An idler roller turns on two ball bearings, 10 × 26 × 8 mm, whose inner rings (about 15 mm across the shoulder) sit on a fixed 10 mm axle, one each side of its 5 mm collar. The axle is clamped between two side plates 25 ± 0.05 mm apart, and this piece fills the space between each bearing and its plate so that the bearing can't wander, yet the clamping force must never pass through the balls. It doesn't turn, works indoors in a dusty hall, and 480 are needed a year.

The space at each end is (25 − 5 − 16) / 2 = 2.0 mm. I make the ring 1.9 mm thick, held to ± 0.05 mm. That leaves 0.2 mm of end room in all, and still 0.05 mm when plate gap and both rings are at their worst, so the axle takes the clamping and the bearings stay free.

The outside is 14 mm, inside the inner ring's 15 mm shoulder, so the ring can't rub on the shield or the turning outer race. The 10.2 mm bore slips over the axle.

It is turned and parted from free-cutting steel bar, which suits a small ring whose one close size is its length, then zinc plated against rust. The thickness band applies to the finished ring.

The part in FreeCAD (millimetres):

```python
"""Roller spacer."""

import FreeCAD as App
import Part
from FreeCAD import Vector

SPACER_D = 14
SPACER_T = 1.9


def ring(bore, outside, thickness):
    body = Part.makeCylinder(outside / 2, thickness)
    hole = Part.makeCylinder(bore / 2, thickness + 2, Vector(0, 0, -1))
    return body.cut(hole)


ROLLER_SPACER = (10.2, SPACER_D, SPACER_T)

result = ring(*ROLLER_SPACER)
Part.show(result)
```
